- A side door leaf of a machine hood, through which the operator must see the work. It opens 113 degrees.
- Datum: the hinge axis, at the sill. The hood's outer face lies 10 mm outside the axis.
- The opening is 868 mm high. A post stands 13 mm behind the axis; the next leaf begins 547 mm ahead of it.
- Hinge: 8 mm pins in sill and roof rail, with a 2 mm washer at each end. The pins are M6 shoulder screws, driven from inside the leaf once it stands in the opening.
- A bow handle has M5 threads 120 mm apart; its middle belongs 618 mm up, near the free edge.
- A safety switch hangs from the roof rail 475 mm ahead, its face 20 mm behind the outer face. It needs a 40 x 14 x 13 mm actuator with two M3 threads 28 mm apart.
- The switch holds the door with 30 N.
- Indoors; 120 a year.

The leaf must be stiff enough to meet its switch, yet mostly open for viewing. I bend a shallow pan from 2 mm DC01 sheet: 553 x 864 mm, with 20 mm flanges on all sides. The flanges stiffen the narrow frame, carry the hinge holes and bring the actuator level with the switch.

The width leaves 4 mm to the next leaf and 3 mm to the post. Two 8.3 mm holes in the top and bottom flanges run on the 8 mm pins.

A 467 x 780 mm window is cut out for a pane. The hinge stile is 40 mm wide. The free stile is 46 mm, because the handle's screws sit 22 mm from its edge and their heads need room beside the pane. Two 3.4 mm holes in the top flange hold the actuator. Holes near bends are drilled after bending, so that they stay round and in place.

The model, in OpenSCAD:

```openscad
// Front door.
//
// The origin is the middle of the leaf, on its outer face; Y points up and Z into the hood.
// The hinge axis stands at x = 266.5, z = 10, the sill lies at y = -433.9, and ahead is -X.

$fn = 96;
eps = 0.01;

function pair(offset, middle = 0) = [middle - offset, middle + offset];

CLEAR_3 = 3.4;
CLEAR_5 = 5.5;
BOTH = [-1, 1];
DEPTH = 1200;
ROOF = 1800;
TABLE_TOP = 850;
SKIN = 2;
FRAME_REAR = DEPTH - SKIN;
POST = [60, 40];
HOOD_TOP = ROOF - SKIN;
SILL_TOP = TABLE_TOP + POST[1];
HOOD_UNDER = HOOD_TOP - POST[1];
HOOD_REAR = FRAME_REAR - POST[1];
DOOR_WIDE = 553;
DOOR_DEEP = 20;
DOOR_GAP = 3;
DOOR_PIVOT = 10;
PIVOT_HOLE = 8.3;
DOOR_TOP = HOOD_UNDER - 2.2;
STILES = [40, 46];
DOOR_RAILS = 42;
DOOR_BOTTOM = SILL_TOP + 2;
PIVOT_Y = HOOD_REAR - DOOR_GAP - DOOR_PIVOT;
HANDLE = [120, 38, 10];
HANDLE_Z = 1508;
HANDLE_INSET = 22;
CATCH_Y = pair(70, DEPTH / 2);
ACTUATOR = [40, 14, 13];

// Seen from inside, the pivot is on the -X side for hand 1.
hand = -1;

high = DOOR_TOP - DOOR_BOTTOM;
door_middle = (DOOR_TOP + DOOR_BOTTOM) / 2;

// An upright outline with its two bottom corners rounded.
module trough(wide, bottom, top, radius) {
    hull() {
        for (side = BOTH)
            translate([side * (wide / 2 - radius), bottom + radius])
                circle(radius);
        translate([-wide / 2, top - 1])
            square([wide, 1]);
    }
}

// Sheet bent into a channel along Y, with an inside radius of one thickness.
module folded(across, deep, t, width) {
    rotate([90, 0, 0])
        linear_extrude(width, center = true)
            difference() {
                trough(across, 0, deep, 2 * t);
                trough(across - 2 * t, t, deep + eps, t);
            }
}

// A tray with its floor on z = 0 and four flanges up, which close the corners over a square relief.
module pan(wide, long, deep, t) {
    folded(wide, deep, t, long - 6 * t);
    rotate([0, 0, 90])
        folded(long, deep, t, wide - 6 * t);

    flange = deep - 2.5 * t;
    for (side = BOTH) {
        translate([side * (wide - t) / 2, 0, deep - flange / 2])
            cube([t, long - 2 * t - 0.5, flange], center = true);
        translate([0, side * (long - t) / 2, deep - flange / 2])
            cube([wide - 2 * t - 0.5, t, flange], center = true);
    }
}

module door_window(radius) {
    translate([hand * (STILES[0] - STILES[1]) / 2, 0, -eps])
        linear_extrude(SKIN + 2 * eps)
            offset(r = radius)
                offset(delta = -radius)
                    square([DOOR_WIDE - STILES[0] - STILES[1], high - 2 * DOOR_RAILS], center = true);
}

module handle_screws() {
    for (y = pair(HANDLE[0] / 2, HANDLE_Z - door_middle))
        translate([hand * (DOOR_WIDE / 2 - HANDLE_INSET), y, -eps])
            cylinder(d = CLEAR_5, h = SKIN + 2 * eps);
}

module pivot_holes() {
    translate([hand * (DOOR_PIVOT - DOOR_WIDE / 2), 0, DOOR_PIVOT])
        rotate([90, 0, 0])
            cylinder(d = PIVOT_HOLE, h = high + 2 * eps, center = true);
}

// The actuator sits under the door's top flange, flush with its edge and facing the switch.
module actuator_screws() {
    middle = hand * (PIVOT_Y + DOOR_PIVOT - DOOR_WIDE / 2 - CATCH_Y[1]);
    for (x = pair(14, middle))
        translate([x, high / 2 + eps, DOOR_DEEP - ACTUATOR[2] / 2])
            rotate([90, 0, 0])
                cylinder(d = CLEAR_3, h = SKIN + 2 * eps);
}

difference() {
    pan(DOOR_WIDE, high, DOOR_DEEP, SKIN);
    door_window(radius = 4);
    handle_screws();
    pivot_holes();
    actuator_screws();
}
```
